- A coloured cover for the top of a toy's hand controller. It frames the keys and hides the notch that locates their bezel.
- Datum: the key pad's centre, x toward the tail end, heights from the floor, in mm.
- It lies on the upper shell, which is flat at height 27.4 and rounds down by 9 toward its edge. The shell's edge is 31 from the centre line at the pad, about 20 at x 37, and ends at x -30 and 74.
- The bezel is round, 44 in diameter, and its top lies at height 29.2. The notch beside it reaches x 22.9.
- One more button, 14 in diameter, moves up and down at x 56.5.
- Thumbs rub over it all day, and the controller may fall 850 mm. No edge should catch a finger.
- 100,000 a year.

One piece can frame both the bezel and the rear button, so I join a disc of 53 mm to a tongue that runs back to x 70.5. The ring round the bezel is 4.4 mm wide, enough to cover the notch.

The trim is an ABS moulding 1.1 mm thick. Its underside follows the shell's rounding with a gap of 0.08 mm, so it can be glued down flat and no edge stands off. Its top lies 0.6 mm below the bezel's.

A square upper edge would catch a finger, since the outer one would stand about 1.2 mm above the shell. So a bevel runs all along the outside. It follows the shell's rounding, starts 0.5 to 0.8 mm below the trim's upper face, and leaves no corner sharper than about 135 degrees. A bevel of 0.5 mm does the same round the button's opening. The bezel's opening needs none, because the bezel fills it and stands higher.

The bezel's opening is 44.1 mm, a close fit, because neither part moves. The button's is 14.4 mm and leaves 0.2 mm all round for its travel. The tongue narrows to about 9 mm between them and widens again, which leaves some 2.7 mm beside the button. Three low diamonds, raised about 0.5 mm with sloping sides, decorate the narrow part.

CAD program (build123d, mm):

```python
"""Remote trim."""

import math
from build123d import *

ARM_PEG_D = 5
ARM_RING_CORD = 1.5
REMOTE = [(-30.5, 0), (-28, 17), (-12, 31), (10, 31), (24, 22), (37, 19.5), (48, 22), (61, 24.8), (73, 18), (74, 0)]
REMOTE_FACE = [(-24, 0), (-22, 13), (-9.5, 24.5), (8, 24.5), (22, 14), (37, 11), (48, 13), (59, 15.5), (66, 11), (67, 0)]
REMOTE_SOLE = [(-22, 0), (-20, 12), (-9, 22), (8, 23), (24, 19), (37, 17.6), (48, 18.5), (63, 20.3), (69.5, 15), (70, 0)]
REMOTE_SEAM, REMOTE_TOP, REMOTE_ROUND = 14, 27.4, 9
TRIM_R, TRIM_T, TRIM_GAP, TRIM_BEVEL = 26.5, 1.1, 0.08, 0.5
TRIM = [(25, 6.5), (37, 4.2), (47, 6), (56.5, 11), (64, 7), (68, 7), (70.5, 7, 0.6)]  # the tongue, from the disc to its end
DIAMONDS = [(28.5, 2.7, 2), (37, 2.5, 1.9), (44.5, 2, 1.5)]
BEZEL_D = 44
THUMB_D = 14
THUMB_X = 56.5
SIDE = Plane.XZ  # the side view: outlines in x and z, heights toward -y
PLAN = Plane.XY


def slope(degrees):
    return math.tan(math.radians(degrees))


def both_sides(half):
    """An outline that is symmetric about y = 0, from its one half."""
    return [*half, *((p[0], -p[1], *p[2:]) for p in reversed(half) if p[1])]


def inset(outline, by):
    """The outline with every side moved inward."""
    points = [Vector(p[0], p[1]) for p in outline]
    hand = math.copysign(1, sum(a.cross(b).Z for a, b in zip(points, points[1:] + points[:1])))
    normals = [Vector(0, 0, hand).cross(b - a).normalized() for a, b in zip(points, points[1:] + points[:1])]
    moved = [p + (m + n) * (by / max(1 + m.dot(n), 0.3)) for p, m, n in zip(points, normals[-1:] + normals, normals)]
    return [(q.X, q.Y, *p[2:]) for q, p in zip(moved, outline)]


def stretches(points, outline):
    """The poles of a closed line that curves round each point. Where the outline gives a third figure, it runs straight and turns a corner of about that radius."""
    runs = []
    for p, q, a, b in zip(points, points[1:] + points[:1], outline, outline[1:] + outline[:1]):
        start = min(a[2] / math.dist(a[:2], b[:2]), 0.4) if len(a) > 2 else None
        end = 1 - min(b[2] / math.dist(a[:2], b[:2]), 0.4) if len(b) > 2 else None
        runs.append((p + (q - p) * (start or end or 0.5), p + (q - p) * (end or start or 0.5), start and end))
    poles = []
    for before, p, (start, end, straight) in zip(runs[-1:] + runs, points, runs):
        poles += [(before[1], p, start), *([(start, end)] if straight else [])]
    return poles


def loop(points, outline):
    return Wire([Edge.make_bezier(*poles) if len(poles) > 2 else Edge.make_line(*poles) for poles in stretches(points, outline)])


def height(top, p):
    """top is a height, or a sloping plane: (height at u and v, u, v, rise along u, rise along v)."""
    return top[0] + top[3] * (p[0] - top[1]) + top[4] * (p[1] - top[2]) if isinstance(top, tuple) else top


def pad(foot, top, crown=0, edge=0, wall=0, base=-2, waist=None, rounded=False, draft=1.5, at=SIDE):
    """A sculpted boss: it rises from its foot, by way of its waist, to a flat crown (an outline, or an inset).
    The last `edge` of its height is a bevel, or is rounded. With `wall` it is the room inside; a negative wall grows it."""
    def ring(outline, below, more=0):
        heights = [height(top, p) - d for p, d in zip(outline, below)]
        return [Vector(*p[:2], height(top, p) - d) for p, d in zip(inset(outline, more + slope(draft) * (max(heights) - max(base, 0))), below)]

    count, waist = len(foot), waist or foot
    depth = edge if isinstance(edge, list) else [edge] * count
    rings = [[Vector(*p[:2], base) for p in inset(foot, wall + slope(draft) * min(base, 0))]]
    rings.append(ring(waist, [d + wall * (0.4 if d else 1) for d in depth], wall))
    if edge:
        rings.append(ring(crown if isinstance(crown, list) else inset(waist, crown), [wall] * count, wall * (0.3 if rounded else 0.4)))
    if not rounded:
        return Solid.make_loft([at * loop(r, foot) for r in rings], ruled=True)
    low, belt, high = rings
    knee = [b + (b - a) * (0.9 * (c.Z - b.Z) / (b.Z - a.Z)) for a, b, c in zip(low, belt, high)]
    patches = [Face.make_bezier_surface([list(poles) for poles in net]) for band in ((low, belt), (belt, knee, high)) for net in zip(*(stretches(r, foot) for r in band))]
    return at * Solid(Shell([*patches, Face(loop(low, foot)), Face(loop(high, foot))]))


def prism(outline, h0, h1, draft=0.7, at=SIDE):
    """A straight-sided block that narrows from h0 to h1."""
    ends = ((outline, h0), (inset(outline, slope(draft) * abs(h1 - h0)), h1))
    return Solid.make_loft([at * Wire.make_polygon([(*p[:2], h) for p in points]) for points, h in ends], ruled=True)


def turned(profile, centre=(0, 0), at=PLAN):
    """A round body from its profile of (radius, height)."""
    return at * (Pos(*centre) * Solid.revolve(Face(Wire.make_polygon([(r, 0, h) for r, h in profile])), 360, Axis.Z))


def post(centre, d, h0, h1, draft=0.7, at=SIDE, tip=0):
    """A boss or core pin of diameter d at h0 that narrows toward h1; `tip` chamfers that end."""
    r, way = d / 2 - slope(draft) * abs(h1 - h0), math.copysign(1, h1 - h0)
    return turned([(0, h0), (d / 2, h0), *([(r, h1 - way * tip), (r - tip, h1)] if tip else [(r, h1)]), (0, h1)], centre, at)


SEAM_UP = Plane((0, 0, REMOTE_SEAM))
SEAM_DOWN = Plane((0, 0, REMOTE_SEAM), x_dir=(1, 0, 0), z_dir=(0, 0, -1))


def remote_body(upper, wall=0):
    if upper:
        return pad(both_sides(REMOTE), REMOTE_TOP - REMOTE_SEAM, both_sides(REMOTE_FACE), REMOTE_ROUND, wall, base=-1 - wall / 2, rounded=True, draft=2, at=SEAM_UP)
    return pad(both_sides(REMOTE), REMOTE_SEAM, both_sides(REMOTE_SOLE), REMOTE_ROUND, wall, base=-1 - wall / 2, rounded=True, draft=2, at=SEAM_DOWN)


def trim_body():
    """Disc and tongue in one outline, up to the trim's upper face. A bevel follows that face all along the outside."""
    upper, top = remote_body(True, -TRIM_GAP - TRIM_T), REMOTE_TOP + TRIM_GAP + TRIM_T + TRIM_BEVEL
    r, turns = TRIM_R / math.cos(math.radians(7.5)), [math.radians(172.5 - 15 * k) for k in range(11)]
    outline = both_sides([*((r * math.cos(a), r * math.sin(a)) for a in turns), *TRIM])
    # A thin pin at each point finds how high the upper face lies there
    heights = [round(max(v.Z for v in (upper & post(p[:2], 0.2, 20, 32, 0, PLAN)).vertices()), 2) for p in outline]
    return pad(outline, top, 2 * TRIM_BEVEL, [top - h + TRIM_BEVEL for h in heights], base=19, draft=0, at=PLAN) & upper


def o_ring(bore, cord):
    with BuildPart() as ring:
        Torus((bore + cord) / 2, cord / 2)
    return ring.part


def make_shoulder_ring():
    return o_ring(ARM_PEG_D, ARM_RING_CORD)


ring = make_shoulder_ring()

with BuildPart() as trim:
    add(trim_body())
    add(remote_body(True, -TRIM_GAP), mode=Mode.SUBTRACT)
    for x, a, b in DIAMONDS:
        add(prism([(x - a, 0), (x, -b), (x + a, 0), (x, b)], REMOTE_TOP + TRIM_T - 0.1, REMOTE_TOP + TRIM_T + 0.6, 45, PLAN))
    with Locations((0, 0, REMOTE_TOP)):
        Cylinder(BEZEL_D / 2 + 0.05, 12, mode=Mode.SUBTRACT)
        with Locations((THUMB_X, 0)):
            Cylinder(THUMB_D / 2 + 0.2, 8, mode=Mode.SUBTRACT)
    # The bevel round the button's opening
    face = REMOTE_TOP + TRIM_GAP + TRIM_T
    add(post((THUMB_X, 0), THUMB_D + 0.4 - 2 * TRIM_BEVEL, face - 2 * TRIM_BEVEL, face + TRIM_BEVEL, -45, PLAN), mode=Mode.SUBTRACT)

result = trim.part
```
